One axis of a welding machine uses only part of its slide's travel. A spacer has to bring the rubber end buffer forward to the shorter stroke.

- Datum: inner face of the slide's end plate, which has an M4 thread 7 mm deep on the buffer's axis.
- The carriage must meet the buffer's tip 115 mm from that face.
- The buffer is a standard one, 15 mm in diameter and 15 long, with an M4 stud of 5.5 mm.
- A sheet cover lies 15.5 mm above the axis; a rail lies 26 mm below it.
- Worst load: the servo drives the carriage into the buffer with its peak thrust of 3.6 kN.
- It must not work loose under repeated knocks.
- 100 pieces a year.

The post is a strut: 115 mm less the buffer's 15 leaves 100 mm. Round 6061-T6 bar of 15 mm diameter matches the buffer, so the rubber is backed over its whole face, and it stays 8 mm clear of the cover. It needs only sawing and a tapped hole in each end, then black anodising.

At the tapped ends about 164 mm² remain, so 3.6 kN gives 22 MPa. As a strut fixed at one end it would buckle at π² x 69,000 x 2,485 / (4 x 100²) = 42 kN, more than ten times the load.

Both ends have the same M4 thread, 11 mm deep, so the post can't be fitted the wrong way round. One end takes the buffer's stud. The other takes a 16 mm set screw, 10 mm in the post and 6 in the end plate, secured with thread lock. The knock itself passes face to face and not through the thread.

The part in CadQuery (millimetres):

```python
"""Buffer post, drawn standing; in the machine it lies level. z = 0 is on the end plate's inner face, and z runs along the buffer's axis toward the carriage."""

import cadquery as cq

PITCH = {3: 0.5, 4: 0.7, 5: 0.8, 6: 1, 8: 1.25, 10: 1.5}  # ISO coarse threads
THREAD_DEPTH = dict(stage=13, support=9.5, rail=8, sensor=7, end=11, cover=8, buffer=7, post=11, retainer=8, nut=12, table=13, flag=6, arm=13, cheek=12, pivot=13, clamp=16, gearbox=11, housing=13)  # blind holes
HALF_STROKE = 150
Y_END = 50
BUFFER_POST_D = 15
BUFFER_POST_L = HALF_STROKE - Y_END


def core(m):
    return round(m - PITCH[m], 2)


def blind_thread(body, face, m, depth):
    """The tap drill goes three pitches deeper than the thread."""
    return body.faces(face).workplane(origin=(0, 0, 0)).cboreHole(core(m), m, depth, depth + 3 * PITCH[m])


BUFFER_POST_TAPS = ["<Z", ">Z"]

post = cq.Workplane("XY").circle(BUFFER_POST_D / 2).extrude(BUFFER_POST_L)
for face in BUFFER_POST_TAPS:
    post = blind_thread(post, face, 4, THREAD_DEPTH["post"])

result = post
```
